A wheel motor drives its aluminium shell through planetary gears; this is the internal gear fixed in the shell. z is measured outward from the wheel's middle plane.

- Mesh: three planets with 36 teeth, module 1.25, 20 degree pressure angle, 9 mm wide, centres on a 37.5 mm radius, z = 7.5 to 16.5.
- The sun has 24 teeth; the reduction from sun to ring must be 4 to 1.
- Shell seat: 132 mm bore from z = 6, with a shoulder at z = 17 that reaches in to 126 mm diameter.
- Peak torque: 28 N m, both ways.
- The shell may run 60 K above room temperature, and the gear must not slip.
- Greased and sealed; 200 a year.

Four times the sun's 24 teeth gives 96, on a 60 mm pitch radius. The 28 N m makes 467 N there, or 156 N at each planet, and about 35 MPa at the tooth roots. Wear matters more than strength, so the gear is of 42CrMo4 and hardened.

It is 10 mm wide, which covers the planets by 0.5 mm each side. The tooth tips are cut to 0.85 module. Behind the roots a rim of 4.5 mm is left.

The fit is the difficult part. The outside is 0.045 mm oversize on the radius, but 60 K makes the aluminium seat outgrow the steel by about 0.044. The press alone would let go, so the shop knurls part of the outside to carry torque and grinds the rest to centre the gear. Chamfers lead it in.

It is turned from tube, and the teeth are cut on a gear shaper: a broach of this diameter would not pay at 200 a year.

The model, in CadQuery:

```python
"""Ring gear."""

import math
import cadquery as cq


def cos(degrees):
    return math.cos(math.radians(degrees))


MODULE = 1.25
RING = 96
BACKLASH = 0.08
GEARS = (7, 17)
RING_R = 66


def tooth_form(teeth, root, tip, thicker, z):
    """Involute teeth of 20 degrees between two radii, one of them centred on +x."""
    pitch = MODULE * teeth / 2
    base, involute = pitch * cos(20), lambda a: math.tan(a) - a

    def flank(r, k, side):
        half = (math.pi * MODULE / 2 + thicker) / (2 * pitch) + involute(math.radians(20)) - involute(math.acos(base / r))
        angle = 2 * math.pi * k / teeth + side * half
        return r * math.cos(angle), r * math.sin(angle)

    middle = (root + tip) / 2
    form = cq.Workplane("XY", origin=(0, 0, z)).moveTo(*flank(root, 0, -1))
    for k in range(teeth):
        form = (
            form.threePointArc(flank(middle, k, -1), flank(tip, k, -1))
            .lineTo(*flank(tip, k, 1))
            .threePointArc(flank(middle, k, 1), flank(root, k, 1))
            .lineTo(*flank(root, k + 1, -1))
        )
    return form.close()


def ring_gaps(z):
    return tooth_form(RING, MODULE * (RING / 2 - 0.85), MODULE * (RING / 2 + 1.25), BACKLASH, z)


gear = (
    cq.Workplane("XY", origin=(0, 0, GEARS[0]))
    .circle(RING_R + 0.045)
    .extrude(GEARS[1] - GEARS[0])
    .faces("<Z").edges().chamfer(0.3)
    .faces(">Z").edges().chamfer(0.6)
    .cut(ring_gaps(GEARS[0]).extrude(GEARS[1] - GEARS[0]))
)

result = gear
```
